This plate lies on the front face of an epoxy switch housing, carries the operating mechanism and fixes the switch to its cubicle. Positions are x to the right and h up, in mm from the rotor's axis.

- Housing: M8 inserts at (−136,15), (89,15) and (0,−55).
- Shaft seal: a round head Ø48 at (0,0), on which the plate must centre.
- Fill valve: a Ø26 collar in a flush Ø34 brass ring at (−116,−15).
- Cubicle: four M6 screws on 290 × 167, centred at (0,9).
- Posts with Ø9.7 ends at (48,37), (150,42), (−35,−56), (−6,86) and (−61,35).

The switch weighs 48 kg; its snap may push a post sideways with an estimated 1.2 kN. Mechanism and valve are earthed through the plate. Nothing may stand behind the housing's face: live terminals are 126 mm away and need 125. The cubicle allows 380 mm of width. It is used indoors, within reach of hands; 2,000 a year.

Everything here is a hole in the right place in one plane, so a flat sheet is enough. I laser-cut it from 4 mm mild steel, as a blanking die for this outline wouldn't pay at 2,000 a year.

It measures 330 × 196 mm, which leaves at least 13.5 mm from the cubicle screws' centres to the edge. The middle bore is 48.3 mm and sets the position on the seal's head. The three housing holes are 9 mm for M8, loose enough not to fight it. The 29 mm hole clears the valve's collar by 1.5 mm, yet the plate still bears on the brass ring and earths it.

The posts stand in five 10 mm holes and are plug-welded from behind, with the welds kept below the back face. How the sheet bends round them at 1.2 kN is to be tested.

Black powder coat protects the plate. Seats and earth points are masked, because paint there would break the earth path. Cut edges are broken by 0.2 mm for the fitter's hands.

The part in build123d (millimetres):

```python
"""Mounting plate. The seal cartridge's head centres it on the rotor's axis."""

from build123d import *

CLEARANCE = {6: 6.6, 8: 9}
FLANGE_W = 330
PLATE_BOLTS = [(-136, 15), (89, 15), (0, -55)]
VALVE_AT = (-116, -15)
CARTRIDGE_D = 48
VALVE_D = 26
PLATE_T = 4
MOUNT_H, FIXING, FIXING_H = (-88, 108), (290, 167), 9
STANDOFFS = [(48, 37), (150, 42)]
STANDOFF_SEAT_D = 10
TIE_AT, POST_AT, SPARE_AT = (-35, -56), (-6, 86), (-61, 35)  # the spare standoff takes the bracket of auxiliary switches
TIES = [TIE_AT, POST_AT]
ALL_STANDOFFS = STANDOFFS + TIES + [SPARE_AT]
CENTRE = (0, 0)
EDGE_BREAK = 0.2  # brushed onto the cut edges of the plates that a hand can reach


def holes(*groups):
    """Round holes in a flat; each group is (diameter, places)."""
    with BuildSketch() as flat:
        for diameter, places in groups:
            with Locations(*places):
                Circle(diameter / 2)
    return flat.sketch


def cut_edges(plate):
    """Where the cut walls of a plate meet its two sides."""
    walls = plate.faces().filter_by(lambda face: abs(face.normal_at().Z) < 0.01)
    sides = set((plate.faces() - walls).edges())
    return [edge for edge in walls.edges() if edge in sides]


with BuildPart() as plate:
    with BuildSketch():
        with Locations((0, sum(MOUNT_H) / 2)):
            RectangleRounded(FLANGE_W, MOUNT_H[1] - MOUNT_H[0], 3)
        with Locations((0, FIXING_H)), GridLocations(*FIXING, 2, 2):
            Circle(CLEARANCE[6] / 2, mode=Mode.SUBTRACT)  # the cubicle's fixing pattern, M6 at 290 x 167
        add(holes(
            (CARTRIDGE_D + 0.3, [CENTRE]), (VALVE_D + 3, [VALVE_AT]), (CLEARANCE[8], PLATE_BOLTS), (STANDOFF_SEAT_D, ALL_STANDOFFS),
        ), mode=Mode.SUBTRACT)
    extrude(amount=PLATE_T)
    chamfer(cut_edges(plate), EDGE_BREAK)

result = plate.part
```
